A closed torch lifter, 670 mm high, hangs on the front of a carriage by this back plate, which also ties the lifter's three cross plates together. Measured from the lifter's underside and its axis, the cross plates lie at 0 to 15, 371 to 393 and 655 to 670 mm, are 120 mm wide and have two M5 threads each at 45 mm to either side; their rear edges reach 59 mm behind the axis, the carriage's face is 70 mm behind it, and its M8 threads are at heights of 130 and 355 mm, 72 mm to each side. The sheet cover is 123 mm wide, a circuit board is mounted inside on M3 screws at 58 by 280 mm centred 193 mm up, and the torch can push with 1.8 kN, 170 mm ahead of the axis; 240 a year.

The lifter should come off its carriage without being opened, so the plate has four ears that stand out beside the cover, where a key reaches the M8 screws from the front. The torch's push acts 240 mm from the carriage, 432 N m in all. Over the 225 mm between the ears that is 1.9 kN for a pair, and, with the vertical push, bends each ear to under 25 MPa.

The plate is 12 mm of 6061, laser-cut with its ears, then milled. It fills the space to the carriage and overlaps the cross plates by 1 mm: each stands in a shallow rebate, which sets its height while the screws go in. The middle one has 0.25 mm of play on each side; the lowest and the highest have a shoulder, with the same play, on their inner side only, since their rebates run out at the plate's ends.

The M5 heads are sunk from behind, since that face lies flat on the carriage. The board's four M3 holes are tapped through. For milling, the plate is held down by its own ears and by a strap across it at a height of 600 mm: the top rebate lies 300 mm beyond the upper ears, where a cutter's pull of 50 N would otherwise lift the plate by about 0.4 mm.

CAD program (CadQuery, mm):

```python
"""Lifter back."""

import cadquery as cq

CLEARANCE = {5: 5.5, 8: 9}
COUNTERBORE = {5: 9.5}
LIFTER_X, LIFTER_Y, LIFTER_HEIGHT, BACK_T, LIFTER_COVER_T = 58, 60, 670, 12, 1.5
REBATE = 1
REBATE_PLAY = 0.25
BOTTOM_ZS, TOP_ZS, LID_ZS = (0, 15), (371, 393), (LIFTER_HEIGHT - 15, LIFTER_HEIGHT)
EAR_ZS, EAR = (130, 355), (82, 24)
LIMIT_BOARD_Z = (BOTTOM_ZS[1] + TOP_ZS[0]) / 2

y = LIFTER_Y + LIFTER_COVER_T

# Plate with ears
back = (
    cq.Workplane("YZ", origin=(-LIFTER_X - BACK_T, 0, 0))
    .pushPoints([(0, LIFTER_HEIGHT / 2)])
    .rect(2 * y, LIFTER_HEIGHT)
    .extrude(BACK_T)
    .pushPoints([(0, z) for z in EAR_ZS])
    .rect(2 * EAR[0], EAR[1])
    .extrude(BACK_T)
)
ear_roots = cq.selectors.BoxSelector(
    (-LIFTER_X - BACK_T - 1, -y - 1, EAR_ZS[0] - EAR[1]),
    (-LIFTER_X + 1, y + 1, EAR_ZS[1] + EAR[1]),
)
back = back.edges("|X").edges(ear_roots).fillet(3)
back = back.edges("|X and (<Y or >Y)").fillet(5)

# Rebates for the frames
for zs in (BOTTOM_ZS, TOP_ZS, LID_ZS):
    rebate = (
        cq.Workplane("YZ", origin=(-LIFTER_X - REBATE, 0, sum(zs) / 2))
        .rect(2 * y, zs[1] - zs[0] + 2 * REBATE_PLAY)
        .extrude(REBATE)
    )
    back = back.cut(rebate)

# Screw holes, from the outer face, as (z, y)
result = (
    back.copyWorkplane(cq.Workplane("ZY", origin=(-LIFTER_X - BACK_T, 0, 0)))
    .pushPoints([(sum(zs) / 2, v) for zs in (BOTTOM_ZS, TOP_ZS, LID_ZS) for v in (-45, 45)])
    .cboreHole(CLEARANCE[5], COUNTERBORE[5], 5.5)
    .pushPoints([(z, v) for z in EAR_ZS for v in (-72, 72)])
    .hole(CLEARANCE[8])
    .pushPoints([(LIMIT_BOARD_Z + w, v) for w in (-140, 140) for v in (-29, 29)])
    .hole(3)
)
```
